Between the gear and the motor of a robot joint, this part carries the rotor's front bearing and keeps grease out of the motor. From the gear ring's end face, 170 mm across, a centring step of 134.99 mm stands 2.5 mm high with an O-ring of 135 × 1 at its root, the shaft's shoulder stops the 50 × 65 × 7 bearing at 20.5 mm, a wave spring 1.5 mm high pushes that bearing from the gear's side, a 50 × 65 × 8 lip seal runs nearer the gear, and the windings begin at 16.5 mm, outside 89.6 mm diameter. On the other side sits the motor case, 168 mm across, with a 117 mm register 3 mm deep and three M4 screws on a 150 mm circle; ten M8 screws on the same circle, from 18° on, clamp everything to the gear, the spring's 120 N is the only lasting thrust, and 1000 are needed a year.

Every working face is round and shares one axis, so the plate is turned from 6061-T6 bar, then drilled and tapped. The rim is 8 mm thick, because the M8 screws clamp through it.

A 135 mm register fits over the gear's step. A rebate 0.8 mm deep at its edge squeezes the 1 mm O-ring by 20%. On the other side, a 116.97 mm spigot centres the plate in the motor case with 0.03 mm of play.

Seal and bearing sit one behind the other, parted by a 1 mm rib on which the wave spring rests. The bearing's seat is 8.5 mm deep, for 7 mm of bearing and 1.5 mm of spring, and has 0.015 mm of play so that the bearing can float. Its sleeve has a 3.5 mm wall and reaches inside the windings, which saves length.

The three M4 threads stand at 72°, 180° and 288°. This uneven spacing lets the case go on only one way.

The model, in FreeCAD:

```python
"""Large front plate. The gear ring's end face lies at z = 97.5, and z rises toward the motor."""

import math

import FreeCAD as App
import Part
from FreeCAD import Vector

PLAY = 0.03  # a spigot is this much under its bore
SEAT_PLAY = 0.015
LEAD_IN = 0.5  # chamfer of bores and spigots
CLEARANCE = {2: 2.4, 3: 3.4, 4: 4.5, 5: 5.5, 6: 6.6, 8: 9, 10: 11, 12: 13.5}
CIRCLE_SCREWS = 10  # in each ring of the output bearing, and in the circular spline
HALF_STEP = 180 / CIRCLE_SCREWS
SPLINE_STEP = 2.5  # the circular spline's register for the front plate
CASE_STEP, CASE_REGISTER = 1, 3  # the motor case's register for the front plate: so far outside the stator's bore, and so deep
PLATE_ANGLES = (72, 180, 288)  # the screws that hold the front plate on the case, and clock it; they stand between the gear's
GEAR_REBATE = (1.3, 0.8)
RIB = 1  # thickness of the rib behind the shaft seal

bearing, bearing_at = (80, 175, 25), 15
plate_screw = (4, 12)
cup_length = 57
spline_pcd, gear_bore, spline_screw = 150, 135, (8, 50)
ball, seal_width, plate, flange_d = (50, 65, 7), 8, 8, 168
stator = 115
wave_width, wave_height = 4, 1.5  # the rotor bearings' spring

# the heights of the stack
shoulder = bearing_at + bearing[2]
cup_at = shoulder + 0.5
spline_top = cup_at + cup_length
seal_at = spline_top + SPLINE_STEP + 0.5
spring_at = seal_at + seal_width + RIB
front_at = spring_at + wave_height
case_at = spline_top + plate


def sin(degrees):
    return math.sin(math.radians(degrees))


def cos(degrees):
    return math.cos(math.radians(degrees))


def polar(r, degrees):
    return r * cos(degrees), r * sin(degrees)


def broken(corners):
    """An outline of (r, z) corners; a third number chamfers that corner."""
    out = []
    for before, here, after in zip(corners[-1:] + corners[:-1], corners, corners[1:] + corners[:1]):
        for r, z, *_ in (before, after) if len(here) > 2 else ():
            share = here[2] / math.dist((r, z), here[:2])
            out.append((here[0] + (r - here[0]) * share, here[1] + (z - here[1]) * share))
        if len(here) == 2:
            out.append(here)
    return out


def section(corners):
    """The half section of a round piece, to revolve about z."""
    points = [Vector(r, 0, z) for r, z in broken(corners)]
    return Part.Face(Part.makePolygon(points + points[:1]))


def spline_holes(low, high):
    """The ten screw holes of a flange in the gear's stack."""
    spots = [polar(spline_pcd / 2, HALF_STEP + i * 360 / CIRCLE_SCREWS) for i in range(CIRCLE_SCREWS)]
    return [Part.makeCylinder(CLEARANCE[spline_screw[0]] / 2, high - low, Vector(x, y, low)) for x, y in spots]


def front_plate_section():
    """From the gear upward: the shaft seal's seat, a rib, and the seat in which the front bearing floats on its spring."""
    outer, seal, seat, spigot = flange_d / 2, ball[1] / 2, (ball[1] + SEAT_PLAY) / 2, (stator - PLAY) / 2 + CASE_STEP
    rib, register, rebate = seal - wave_width - 0.2, gear_bore / 2, spline_top + GEAR_REBATE[1]
    top, spigot_top = front_at + ball[2], case_at + CASE_REGISTER - 0.5
    return [(seal, seal_at, LEAD_IN), (register, seal_at), (register, rebate), (register + GEAR_REBATE[0], rebate), (register + GEAR_REBATE[0], spline_top),
            (outer, spline_top, LEAD_IN), (outer, case_at, LEAD_IN), (spigot, case_at), (spigot, spigot_top, LEAD_IN), (seal + 3.5, spigot_top),
            (seal + 3.5, top, LEAD_IN), (seat, top, LEAD_IN), (seat, spring_at), (rib, spring_at), (rib, spring_at - RIB), (seal, spring_at - RIB)]


def plate_screws():
    return [polar(spline_pcd / 2, angle) for angle in PLATE_ANGLES]


body = section(front_plate_section()).revolve(Vector(0, 0, 0), Vector(0, 0, 1), 360)
holes = spline_holes(spline_top, case_at)
holes += [Part.makeCylinder(plate_screw[0] / 2, plate, Vector(x, y, spline_top)) for x, y in plate_screws()]

result = body.cut(holes)
Part.show(result)
```
